Hip and ankle of a small walking robot each pair two servos whose axes cross. This frame joins the servos at their output ends and holds a short axle for the fork that rolls round them.

Datum: where the axes cross; y to the rear, z up.
- Pitch servo: output toward -x, lugs seated at x -11.5, M3 screws at y ±5, z 14.4. Its case fills y -10 to 10.
- Roll servo: output toward +y, lugs seated at y 37.1, M3 screws at x ±5, z 14.4.
- Behind the sheet, a tapped plate of 16 x 6 x 3.4 mm takes each lug's two screws.
- Both cases end at z 10.9. Their leads, with plugs of 7.8 x 2.4 mm, come out through the top.
- Axle: on the roll axis, shoulder at y -12.5, spigot 6 mm. The fork's bearing loads it at y -16.3 with up to 37 N.
- Each servo can stall at 2.0 N m.
- The robot falls often. Two frames a year.

Three faces at right angles have to meet over two servo cases, with little room around them. I fold them from one blank of 1.21 mm 5052: a deck at z 20.7, a tab down to each servo's lug, and a nose in front for the axle.

The axle is riveted into a 6 mm hole. Between nose and pitch servo there is 1.3 mm, enough for a rivet head of 0.6. The nose is 14 mm wide, which leaves 8 mm beside the hole. At 37 N the overhang bends it there to 37 x 4.4 / 1.95 = 83 MPa at most.

A nose hung from the deck alone would flap when pushed along its axis. So its upper part runs sideways as a brow, turns the corner and takes the pitch servo's front lug screw; the deck's own tab takes the rear one. The axle's load then goes straight into the servo. A 0.4 mm seam parts brow and tab, and reliefs at the corner let both bends form.

Lug holes are drilled after folding, in a jig that locates on the axle's hole, so bend errors don't shift the axes. Two 10 mm holes in the deck pass the plugs.

The part in CadQuery (millimetres):

```python
"""Cross frame B. It is drawn as its twin, frame A, with x opposite to the brief's, and mirrored at the end."""

import math
import cadquery as cq

T = 1.21  # the stock nearest to 1.2
BEND_R = T
BEND = T + BEND_R  # from an outer corner to where the wall is flat
LIP = 4.3  # stiffening flanges
CORNER = 1  # radius of free corners
M3_CLEAR = 3.4
GAP = 0.3  # between a servo case and the sheet beside it
CASE_L = 41
CASE_MID = 9.6  # from the output to the middle of the case
CASE_NEAR = CASE_L / 2 - CASE_MID
LUG_Z = 26.5
LUG_PITCH, LUG_ROW = 48, 10  # standard servo lug pattern
LUG_NEAR = LUG_PITCH / 2 - CASE_MID
LUG_HOLES = (-LUG_ROW / 2, LUG_ROW / 2)
TAB = 8.5  # half the width of a tab under a lug
PITCH_X, ROLL_Y = -15, 10.6  # bottoms of the two servos
PITCH_LUG, ROLL_LUG = PITCH_X + LUG_Z, ROLL_Y + LUG_Z
CROSS_TOP, CROSS_FRONT = 20.7, -12.5
CROSS_NOSE_R, CROSS_LIP_Y = 7, (-6, 32)
CROSS_HOLES = [((-6, 0), 10), ((0, 14), 10), ((1.3, 26.5), 8)]  # the servo plugs pass the first two, and the leads' tie the third
CROSS_BROW_HOLE = (5, 14.5)
CROSS_RELIEF, CROSS_SEAM = 1.2, 0.4  # the brow turns the corner, and meets the deck's tab under the pitch servo's lug
LINK_NOSE_HOLE = 2.5
STUB_HOLE = 6
X, Y, Z = cq.Vector(1, 0, 0), cq.Vector(0, 1, 0), cq.Vector(0, 0, 1)
ARC_MID = 1 - math.sqrt(0.5)  # from a quarter arc's tangent lines to its middle, per unit of radius


def wall_x(x):
    """Workplane (y, z) of a wall that fills x to x + T."""
    return cq.Workplane("YZ").workplane(offset=x)


def wall_y(y):
    """Workplane (x, z) of a wall that fills y to y + T."""
    return cq.Workplane("XZ").workplane(offset=-y - T)


def wall_z(z):
    """Workplane (x, y) of a wall that fills z to z + T."""
    return cq.Workplane("XY").workplane(offset=z)


def pierce(body, wall, holes):
    """Cuts holes, each (centre, diameter), through one wall."""
    for centre, d in holes:
        body = body.cut(wall.moveTo(*centre).circle(d / 2).extrude(T))
    return body


def sized(d, centres):
    return [(centre, d) for centre in centres]


def fold(start, end, old, new, length=0):
    """A square bend along the outer corner start-end, between the walls that run away along old and new; with a length, the new wall too."""
    start, end = cq.Vector(*start), cq.Vector(*end)
    along = old.cross(new)
    outer, inner = BEND * ARC_MID, T + BEND_R * ARC_MID
    profile = (
        cq.Workplane(cq.Plane(origin=start, xDir=old, normal=along))
        .moveTo(BEND, 0)
        .threePointArc((outer, outer), (0, BEND))
    )
    if length:
        profile = profile.lineTo(0, length).lineTo(T, length)
    bend = (
        profile.lineTo(T, BEND)
        .threePointArc((inner, inner), (BEND, T))
        .close()
        .extrude((end - start).dot(along))
    )
    if length:
        bend = bend.edges(cq.selectors.ParallelDirSelector(old)).fillet(CORNER)
    return bend


def make_cross_frame_a():
    """Joins the pitch and the roll servo at their output ends, and carries the stub axle on a nose whose brow takes the front lug screw."""
    tab, edge, top = CROSS_TOP - CASE_NEAR - GAP, PITCH_LUG - BEND, CROSS_TOP - BEND
    brow, throat, seam = CROSS_TOP - tab, edge - CROSS_NOSE_R, CROSS_SEAM / 2
    relief = edge - CROSS_RELIEF

    frame = (
        wall_z(CROSS_TOP - T)
        .moveTo(PITCH_X + BEND, CROSS_FRONT + BEND)
        .lineTo(relief, CROSS_FRONT + BEND)
        .lineTo(relief, seam - CROSS_RELIEF)
        .threePointArc(
            (relief + CROSS_RELIEF * ARC_MID, seam - CROSS_RELIEF * ARC_MID),
            (edge, seam),
        )
        .lineTo(edge, ROLL_LUG - BEND)
        .lineTo(PITCH_X + BEND, ROLL_LUG - BEND)
        .close()
        .extrude(T)
    )
    frame = pierce(frame, wall_z(CROSS_TOP - T), CROSS_HOLES)
    frame = frame.union(fold((PITCH_LUG, seam, CROSS_TOP), (PITCH_LUG, TAB, CROSS_TOP), -X, -Z, tab))
    frame = frame.union(fold((-TAB, ROLL_LUG, CROSS_TOP), (TAB, ROLL_LUG, CROSS_TOP), -Y, -Z, tab))
    frame = pierce(frame, wall_y(ROLL_LUG - T), sized(M3_CLEAR, [(x, LUG_NEAR) for x in LUG_HOLES]))
    frame = frame.union(
        fold((PITCH_X, CROSS_LIP_Y[0], CROSS_TOP), (PITCH_X, CROSS_LIP_Y[1], CROSS_TOP), X, -Z, LIP)
    )
    frame = frame.union(
        fold((-CROSS_NOSE_R, CROSS_FRONT, CROSS_TOP), (relief, CROSS_FRONT, CROSS_TOP), Y, -Z)
    )

    nose = (
        wall_y(CROSS_FRONT)
        .moveTo(-CROSS_NOSE_R, top)
        .lineTo(-CROSS_NOSE_R, 0)
        .threePointArc((0, -CROSS_NOSE_R), (CROSS_NOSE_R, 0))
        .lineTo(CROSS_NOSE_R, brow - throat)
        .threePointArc(
            (CROSS_NOSE_R + throat * ARC_MID, brow - throat * ARC_MID),
            (edge, brow),
        )
        .lineTo(edge, top)
        .threePointArc((edge - CROSS_RELIEF / 2, top - CROSS_RELIEF / 2), (relief, top))
        .close()
        .extrude(T)
    )
    frame = frame.union(nose)
    frame = pierce(frame, wall_y(CROSS_FRONT), [((0, 0), STUB_HOLE), (CROSS_BROW_HOLE, LINK_NOSE_HOLE)])
    frame = frame.union(
        fold((PITCH_LUG, CROSS_FRONT, brow), (PITCH_LUG, CROSS_FRONT, top), -X, Y, -CROSS_FRONT - seam)
    )
    return pierce(frame, wall_x(PITCH_LUG - T), sized(M3_CLEAR, [(y, LUG_NEAR) for y in LUG_HOLES]))


part = make_cross_frame_a()

result = part.mirror("YZ")
```
